The hollow wall of a tabletop game needs a back that closes it, carries the score lamps' sockets and lets the wires out.

Heights are from the bottom edge, which rests on the base; x is from the middle, to the right as seen from the front.
- Base: 127 mm wide and 2 mm thick, with a slot 12.3 x 2.3 mm at x 0.
- Ribs 2 mm thick and 52 mm high at x ±43; the panel slides down over them.
- Six lamp sockets are taped to the inside, x −25 to 25, with their tops at height 177. Their twelve 1.4 mm wires hang straight down over x ±27.
- All wires leave toward boards that lie on the base, through the panel between heights 45 and 67. Plugs up to 7.6 x 2.5 mm pass too.
- A servo case sits 1.1 mm in front of the panel, x 17 to 29, heights 83 to 106. A finger must reach its right side.
- Overall height at most 190. One needed.

The panel carries only lamps and wires, so 2 mm card is enough, laser-cut with all its openings at once. It is 127 x 178 mm, which puts the top edge 1 mm above the sockets.

The wire window is 62 x 20 mm, centred at height 56. It is wider than the row of hanging wires, so they turn out without being gathered, and any plug passes.

A hatch 42 x 48 mm is centred at x 28, height 94.6. It leaves 20 mm to the right of the servo for a finger. It also gives the wires behind the case somewhere to bow out, since 1.1 mm is too little for them. Only 4.6 mm of card remains between hatch and window, the panel's weak spot. Both openings have 4 mm corner radii, so that a tear doesn't start there.

Slits of 2.3 x 52.3 mm fit over the ribs, and a 12 mm tab places the panel on the base.

CAD program (CadQuery, mm):

```python
"""Rear panel. The origin is the middle of its bottom edge; window_z and axis_z count from the base's underside, 2 mm lower."""

import cadquery as cq

card = 2
flute_pitch, flute_crown, flute_depth, liner = 3, 0.3, 0.25, 0.25  # flutes are drawn only as shallow mouths in the open cut edges
card_width, card_length = 127, 178
slot_play, lead_in = 0.3, 0.5
wall_side = card_width / 2
gusset_x, gusset_height = 43, 52
tab_length = 12
window_z, window_size, window_corner = 58, (62, 20), 4  # the wires leave the rear panel here
hatch_x, hatch_size = 28, (42, 48)  # leaves 20 mm beside the servo for a finger to reach its clamp and lead
wide_length = 150
axis_z = 102
servo_offset = 5.4
servo_middle_z = axis_z - servo_offset
FROM_EDGE = (True, False, False)


def flute_mouths(start, end):
    """The open flutes in a straight cut edge: arches that stand on either liner in turn."""
    start, run = cq.Vector(*start), cq.Vector(*end) - cq.Vector(*start)
    count, high = int(2 * run.Length / flute_pitch) - 2, card / 2 - liner
    edge = cq.Plane(start + run * 0.5 + cq.Vector(0, 0, card / 2), xDir=run, normal=run.cross(cq.Vector(0, 0, 1)))
    foot = flute_pitch / 2 - liner
    arch = (
        cq.Sketch()
        .polygon([(-foot, -high), (foot, -high), (0, high), (-foot, -high)])
        .vertices(">Y")
        .fillet(flute_crown)
        .reset()
    )
    arches = [
        arch.moved(cq.Location(cq.Vector((k - (count - 1) / 2) * flute_pitch / 2, 0, 0), cq.Vector(0, 0, 1), 180 * k))
        for k in range(count)
    ]
    return cq.Workplane(edge).placeSketch(*arches).extrude(flute_depth, both=True)


def panel_body():
    """A wall card with the two slits that straddle the gussets, and the tab that places it on the base."""
    slits = (
        cq.Workplane("XY")
        .pushPoints([(-gusset_x, 0), (gusset_x, 0)])
        .box(card + slot_play, gusset_height + slot_play, card, centered=FROM_EDGE)
    )
    tab = (
        cq.Workplane("XY", origin=(0, -card, 0))
        .box(tab_length, card, card, centered=FROM_EDGE)
        .edges("|Z")
        .edges("<Y")
        .chamfer(lead_in)
    )
    return (
        cq.Workplane("XY")
        .box(card_width, card_length, card, centered=FROM_EDGE)
        .cut(slits)
        .edges("|Z")
        .edges("<Y")
        .filter(lambda e: abs(e.Center().x) < wall_side - 1)
        .chamfer(lead_in)
        .union(tab)
    )


def panel_blank():
    """The flutes run across the wall. Their mouths are drawn in the side edges above height 150; below that, wooden sticks cover these edges."""
    blank = panel_body()
    for x in (-wall_side, wall_side):
        blank = blank.cut(flute_mouths((x, wide_length), (x, card_length)))
    return blank


window = (
    cq.Workplane("XY", origin=(0, window_z - card, 0))
    .rect(*window_size)
    .extrude(card)
    .edges("|Z")
    .fillet(window_corner)
)
hatch = (
    cq.Workplane("XY", origin=(hatch_x, servo_middle_z - card, 0))
    .rect(*hatch_size)
    .extrude(card)
    .edges("|Z")
    .fillet(window_corner)
)

result = panel_blank().cut(window).cut(hatch)
```
